Under the tip of a robot arm a rotating spline nut hangs down round a 16 mm tool shaft. The nose cone covers it and is the shaft's upper stop. Depths count from the joint face, an 83 mm recess 1 mm deep in the arm, with four M3 threads on a 74 mm circle. The nut's fixed ring is 48 mm across down to 9 mm, and its turning body 32 mm across down to 36 mm. Six screw ends come level with the joint face on a 56 mm circle. A rubber pad on the shaft, 33 mm outside and 18 mm inside, must meet a flat face at depth 43, with up to 900 N upward. The shaft slides 200 mm and turns. Indoor use, 1,000 pieces a year.

Everything here is round about the shaft, so I turn the cone from 6061-T6 bar. An 8 mm thick flange fits the arm's recess with 0.04 mm of play, which centres the cone. The stop load pushes it up against the arm, so four M3 screws only have to hold its weight.

The inside steps with the nut. A 52 mm bore, 14 mm deep, clears the fixed ring by 2 mm a side, and a 36 mm bore, 39 mm deep, clears the turning body by the same. A shallow 61 mm relief keeps the six screw ends from touching. Outside it tapers from 64 to 50 mm.

The floor is 4 mm thick. With 900 N at the pad's mean radius, 5 mm inside the wall, it bends at about 16 MPa. An 18 mm hole leaves 1 mm round the shaft.

The part in CadQuery (millimetres):

```python
"""Nose cone. z = 0 is the face that lies against the frame."""

import cadquery as cq

CLEAR = {3: 3.4, 4: 4.5, 5: 5.5, 6: 6.6, 8: 9}
COUNTERBORE = {3: 6, 4: 8, 5: 10}
FIT = 0.04  # comes off every spigot
LEAD_IN = 0.5

CONE_FLANGE, CONE_FLANGE_THICK, CONE_UPPER, CONE_LOWER, CONE_LEVELS = 83, 8, 64, 50, (19, 32, 43)  # levels from its top face
CONE_ROOM, CONE_MOUTH, CONE_SCREW_SUNK = [(61, 2), (52, 14), (36, 39)], 18, 3.5  # bores and their depths
CONE_CIRCLE = 74


def under(z):
    """A face that looks down, for holes that go up."""
    return cq.Workplane(cq.Plane(origin=(0, 0, z), xDir=(1, 0, 0), normal=(0, 0, -1)))


def turned(*outline):
    """A solid of revolution about z from (diameter, z) corners."""
    return cq.Workplane("XZ").polyline([(d / 2, z) for d, z in outline]).close().revolve(360, (0, 0, 0), (0, 1, 0))


upper, waist, end = CONE_LEVELS
cone = turned((0, 0), (CONE_FLANGE - FIT - 2 * LEAD_IN, 0), (CONE_FLANGE - FIT, -LEAD_IN), (CONE_FLANGE - FIT, 1 - CONE_FLANGE_THICK), (CONE_FLANGE - FIT - 2, -CONE_FLANGE_THICK),
              (CONE_UPPER, -CONE_FLANGE_THICK), (CONE_UPPER, -upper), (CONE_LOWER, -waist), (CONE_LOWER, LEAD_IN - end), (CONE_LOWER - 2 * LEAD_IN, -end), (0, -end))
for diameter, depth in CONE_ROOM:
    cone = cone.cut(cq.Workplane("XY").circle(diameter / 2).extrude(-depth))
cone = cone.cut(cq.Workplane("XY").circle(CONE_MOUTH / 2).extrude(-end))
cone = (
    cone.copyWorkplane(under(-CONE_FLANGE_THICK))
    .polarArray(CONE_CIRCLE / 2, 45, 360, 4)
    .cboreHole(CLEAR[3], COUNTERBORE[3], CONE_SCREW_SUNK)
)

result = cone
```
